The hood on top of a test machine needs a rear cover, 1.5 to 1.9 m above the floor. It fills an opening 1,520 mm wide and 360 mm high between 40 mm posts and rails, all with 8 mm T-slots centred 20 mm from the rear face. Its outer face should lie 2 mm inside that face. Fitters work from inside while the roof is off. Nothing leans on it in use, but it must not drum or gape in the middle, should add little weight so high up, and needs an earth connection. Painted, indoors, 20 a year.

Held only at the posts, a thin cover would span 1,520 mm and could gape at its middle. I fix it to the rails instead: two M5 screws in the top flange and two in the lower one, 1,000 mm apart, each 259 mm in from the ends.

It is a shallow pan of 1.2 mm 5052, laser cut, with 28 mm flanges folded on all four sides against drumming, then powder coated. The flanges reach back over the slots' centre line, and their holes sit 18 mm behind the outer face.

The height is 359.4 mm, a close fit between the rails that carry the screws. The width is 1,518 mm, with 1 mm free at each post. In aluminium the sheet weighs about 2 kg; steel of the same gauge would weigh almost three times as much. A 5 mm hole takes the earth stud, which is pressed in before painting.

CAD program (FreeCAD, mm):

```python
"""Hood back. The middle of its outer face is the origin, 2 mm inside the frame's rear face; y is upward and z points into the machine."""

import math

import FreeCAD as App
import Part
from FreeCAD import Vector

WIDTH = 1600
HEIGHT = 1930
P = 40
SPAN = WIDTH - 2 * P
Z_HOOD = 1510
Z_TOP = HEIGHT - P / 2
HOOD_H = Z_TOP - Z_HOOD - P
SHEET = 1.2
FLANGE = 28
INSET = 2
PANEL_PLAY = 0.3
HOOD_BACK_EARTH = (600, -60)


def lifted(places, height):
    return [(point + way * height, way) for point, way in places]


def rail_screws(w, h):
    """Where a panel's level flanges meet the slots of the rails."""
    return [
        (Vector(i * (w - 520) / 2, -j * h / 2, P / 2 - INSET), Vector(0, j, 0))
        for j in (1, -1)
        for i in (-1, 1)
    ]


CLEARANCE_HOLE = {3: 3.4, 4: 4.5, 5: 5.5, 6: 6.6, 8: 9}
STUD_HOLE = 5


def bore(shape, places, d, depth):
    return shape.cut([Part.makeCylinder(d / 2, depth, point, -way) for point, way in places])


def clear(shape, places, m, depth):
    return bore(shape, places, CLEARANCE_HOLE[m], depth)


def prism(face, start, end, rotation):
    """A section in XY, extruded between two levels and then turned into place."""
    solid = face.translated(Vector(0, 0, start)).extrude(Vector(0, 0, end - start))
    return solid.transformed(App.Placement(Vector(), rotation).toMatrix())


def channel(w, depth, t):
    """Section of a sheet with its edges folded up; the inside radius is one thickness."""
    x = w / 2
    c = x - 2 * t  # centre of the bend

    def line(a, b):
        return Part.LineSegment(Vector(*a), Vector(*b)).toShape()

    def bend(a, b, side, r):
        k = r * math.sqrt(0.5)
        middle = Vector(side * (c + k), 2 * t - k)
        return Part.Arc(Vector(*a), middle, Vector(*b)).toShape()

    edges = [
        line((-c, 0), (c, 0)),
        bend((c, 0), (x, 2 * t), 1, 2 * t),
        line((x, 2 * t), (x, depth)),
        line((x, depth), (x - t, depth)),
        line((x - t, depth), (x - t, 2 * t)),
        bend((x - t, 2 * t), (c, t), 1, t),
        line((c, t), (-c, t)),
        bend((-c, t), (t - x, 2 * t), -1, t),
        line((t - x, 2 * t), (t - x, depth)),
        line((t - x, depth), (-x, depth)),
        line((-x, depth), (-x, 2 * t)),
        bend((-x, 2 * t), (-c, 0), -1, 2 * t),
    ]
    return Part.Face(Part.Wire(edges))


def pan(w, h, depth, t):
    """A sheet on z = 0 with its flanges folded toward +z, and relieved corners."""
    relief = 2 * t + 1
    sides = prism(channel(w, depth, t), relief - h / 2, h / 2 - relief, App.Rotation(Vector(1, 0, 0), 90))
    levels = prism(channel(h, depth, t), relief - w / 2, w / 2 - relief, App.Rotation(Vector(1, 1, 1), 120))
    return sides.fuse(levels).removeSplitter()


def panel(w, h, screws):
    sheet = pan(w, h, FLANGE, SHEET)
    return clear(sheet, lifted(screws, SHEET + PANEL_PLAY), 5, SHEET)


def earth_hole(shape, at, t=SHEET):
    return bore(shape, [(Vector(*at, t), Vector(0, 0, 1))], STUD_HOLE, t)


part = panel(SPAN - 2, HOOD_H - 2 * PANEL_PLAY, rail_screws(SPAN, HOOD_H))
part = earth_hole(part, HOOD_BACK_EARTH)

result = part
Part.show(result)
```
